- Job: carries a hip drive's torque down the outside of the thigh to a sliding sleeve with the leg cuffs.
- Datum: the hip axis, at the drive yoke's flat inner face. All drops are below it.
- Hinge: 8 mm fore-and-aft pin, drop 44, 8.3 mm inboard, between lugs 46.2 mm apart. Two bushes, 10 mm outside, with 15 x 1 mm flanges. Swing ±15°, ending on the yoke's flat face.
- Sleeve: guide 44.4 x 6.4 mm, narrowing to 38.4 mm at drop 294, then tapering from drop 315 to 13.4 mm at its closed end, drop 329. Travel ±30 mm.
- On the sleeve: a 6 mm stop bush at drop 260, and a 5 x 5 mm lug at drop 222 to 227, 11 mm off centre. A 5.5 mm spring, 54 mm long, stands under the lug.
- Leads run down the outer face to a 22 x 16 x 3 mm sensor on the thigh side, drop 165. They lie in a printed duct with round ends, 12.7 mm wide and 3 mm deep, sunk flush in that face from drop 64 to 189. An M3 screw into the link holds it at drop 183.
- Peak load: 36 N m in its plane at the pin, with 14 N m of twist.
- Eight a year, worn against sweat; keep it light.

Twist governs, because the straps pull well inboard of the link. A plain strip of 44 x 6 mm would see only 3 x 14,000 / (44 x 6²) = 27 MPa, which leaves room for grooves. I mill it from 7075 and anodise it black; eight a year justify no tooling.

The head carries two faces sloped at 15°, which meet the yoke flat at each end of the swing. The stop's slot is 7.5 mm wide for a 6 mm bush, so the bush touches only its ends and the guide takes the torque. A second slot holds the spring, with a wider seat at its foot.

The lead channel is 3 mm deep from outside and the sensor's pocket 3.2 mm from behind. They break into each other, and the leads pass through there. Two pockets behind, 9 mm wide, leave 1.5 mm floors and save weight. With them I estimate 230 MPa at the peak, about half of yield, to be tested.

CAD program (CadQuery, mm):

```python
"""Thigh link."""

import math
import cadquery as cq

ABDUCTION = 15                      # each way
SLIDE_TRAVEL = 30                   # each way from standing
EDGE = 0.5                          # lead-in chamfers
PRESS = 0.02                        # interference on the diameter
HUB_H = 19
HINGE_Y = -44
HINGE_Z = -8.3
KNUCKLE_R = 8
BUSH = (8, 10, 8, 15, 1)            # flanged polymer bush: bore, outside, length, flange, its thickness
HEAD_W = 44
LINK_W, LINK_T, LINK_DROP = HEAD_W, 6, 298
LINK_FULL_DROP, TONGUE_W, TONGUE_DROP, TIP_W = 259, 37, 284, 12   # the link narrows to enter the sleeve's foot
ROOF_L, ROOF_H, HEAD_BLEND = 9, 7.8, 7                  # the head's two stop faces
LINK_FACE = HINGE_Z + LINK_T / 2
DUCT_W = 13
DUCT_DEPTH = 3
DUCT_TOP = 70
DUCT_DROP = 183
IMU_DROP = 165
IMU_POCKET = (25, 19, 3.2, 2.5)
SLEEVE_CORNER = 4
SLIDE_STOP_DROP, SLIDE_STOP_D, STOP_SLOT_W = 260, 6, 7.5   # the stop touches only the slot's ends: the sleeve's guide takes the torque
LINK_POCKET, LINK_POCKET_X, LINK_POCKET_DROPS = (9, 4.5), 13, (76, 124)   # width and depth, in the link's back
LINK_WINDOW_W, LINK_WINDOW_X, LINK_WINDOW_DROPS = 7, -10.5, (204, 274)   # inside the sleeve
SPRING = dict(wire=0.45, outer=5.5, active_coils=38, free_length=94, fitted_length=54)   # carries the sleeve and cuffs at mid travel
SPRING_X, SPRING_DROP, SPRING_SLOT_W, SPRING_SEAT, SPRING_LUG = 11, 281, 6, (8.6, 4, 1.5), (5, 5)


def polar(r, angle):
    return r * math.cos(math.radians(angle)), r * math.sin(math.radians(angle))


def turned_by(point, angle):
    (c, s), (x, y) = polar(1, angle), point
    return x * c - y * s, x * s + y * c


def outline(corners):
    """A face from its corners (x, y); a third number is that corner's radius."""
    face = cq.Sketch().face(cq.Wire.makePolygon([cq.Vector(c[0], c[1], 0) for c in corners], close=True))
    for x, y, radius in (c for c in corners if len(c) == 3):
        face = face.reset().vertices(cq.selectors.NearestToPointSelector((x, y, 0))).fillet(radius)
    return face.reset()


def symmetric(corners):
    """Corners of the +x side, with their mirror images."""
    return corners + [(-c[0], *c[1:]) for c in corners[::-1]]


def link_side():
    """The link from its edge, as (y, z). Each slope of the head's roof meets the yoke at the end of the sideways swing."""
    roof = lambda way, run: tuple(a + b for a, b in zip((HINGE_Y, HINGE_Z), turned_by((way * run, -HINGE_Z), -way * ABDUCTION)))
    ridge = (-HINGE_Z * math.cos(math.radians(ABDUCTION)) - ROOF_H) / math.sin(math.radians(ABDUCTION))
    back, foot = LINK_FACE - LINK_T, HINGE_Y - 2 * KNUCKLE_R
    return outline([(-LINK_DROP, LINK_FACE), (foot, LINK_FACE, HEAD_BLEND), roof(-1, ROOF_L), roof(-1, ridge), roof(1, ridge), roof(1, ROOF_L),
                    (roof(1, ROOF_L)[0], HINGE_Z - KNUCKLE_R, KNUCKLE_R), (HINGE_Y - KNUCKLE_R / 2, HINGE_Z - KNUCKLE_R, KNUCKLE_R), (foot, back, HEAD_BLEND), (-LINK_DROP, back)])


def link_plan():
    shoulder = (LINK_W - TONGUE_W) / 2
    return outline(symmetric([
        (LINK_W / 2, 0),
        (LINK_W / 2, -LINK_FULL_DROP, SLEEVE_CORNER),
        (TONGUE_W / 2, -LINK_FULL_DROP - shoulder, LINK_T),
        (TONGUE_W / 2, -TONGUE_DROP, SLEEVE_CORNER),
        (TIP_W / 2, -LINK_DROP, SLEEVE_CORNER),
    ]))


def upright_slot(width, top, bottom, x=0, z=0):
    """A slot down the strut, between the centres of its ends."""
    return cq.Workplane("XY", origin=(x, -(top + bottom) / 2, z)).slot2D(bottom - top + width, width, 90)


def imu_pocket():
    length, width, depth, corner = IMU_POCKET
    return (
        cq.Workplane("XY", origin=(0, -IMU_DROP, LINK_FACE - LINK_T))
        .box(width, length, depth, centered=(True, True, False))
        .edges("|Z").fillet(corner)
    )


def stop_slot():
    reach = SLIDE_TRAVEL - (STOP_SLOT_W - SLIDE_STOP_D) / 2
    return upright_slot(STOP_SLOT_W, SLIDE_STOP_DROP - reach, SLIDE_STOP_DROP + reach).extrude(-HUB_H)


def link_window():
    return upright_slot(LINK_WINDOW_W, *LINK_WINDOW_DROPS, x=LINK_WINDOW_X).extrude(-HUB_H)


SPRING_TOP = SPRING_DROP - SPRING["fitted_length"]


def spring_slot():
    """Guides the spring and the sleeve's lug; its wide end is the spring's seat."""
    seat_w, seat_l, corner = SPRING_SEAT
    seat = (
        cq.Workplane("XY", origin=(SPRING_X, seat_l / 2 - SPRING_DROP, -HUB_H))
        .box(seat_w, seat_l, HUB_H, centered=(True, True, False))
        .edges("|Z").fillet(corner)
    )
    return (
        upright_slot(SPRING_SLOT_W, SPRING_TOP - SPRING_LUG[1] - SLIDE_TRAVEL, SPRING_DROP - seat_l, x=SPRING_X)
        .extrude(-HUB_H)
        .union(seat)
    )


link = (
    cq.Workplane("YZ").placeSketch(link_side()).extrude(LINK_W, both=True)
    .intersect(cq.Workplane("XY").placeSketch(link_plan()).extrude(-HUB_H))
)

# the hinge's bore, with a lead-in at each end
link = (
    link.cut(cq.Workplane("YZ", origin=(0, HINGE_Y, HINGE_Z)).circle((BUSH[1] - PRESS) / 2).extrude(LINK_W, both=True))
    .faces("<X or >X").edges(cq.selectors.RadiusNthSelector(0)).chamfer((EDGE + PRESS) / 2)
)

link = link.cut(upright_slot(DUCT_W, DUCT_TOP, DUCT_DROP, z=LINK_FACE).extrude(-DUCT_DEPTH))
link = link.cut(imu_pocket())
for way in (-1, 1):
    link = link.cut(
        upright_slot(LINK_POCKET[0], *LINK_POCKET_DROPS, x=way * LINK_POCKET_X, z=LINK_FACE - LINK_T).extrude(LINK_POCKET[1])
    )
for slot in (stop_slot(), spring_slot(), link_window()):
    link = link.cut(slot)
link = link.cut(cq.Workplane("XY", origin=(0, -DUCT_DROP, 0)).circle(3 / 2).extrude(-HUB_H))

result = link
```
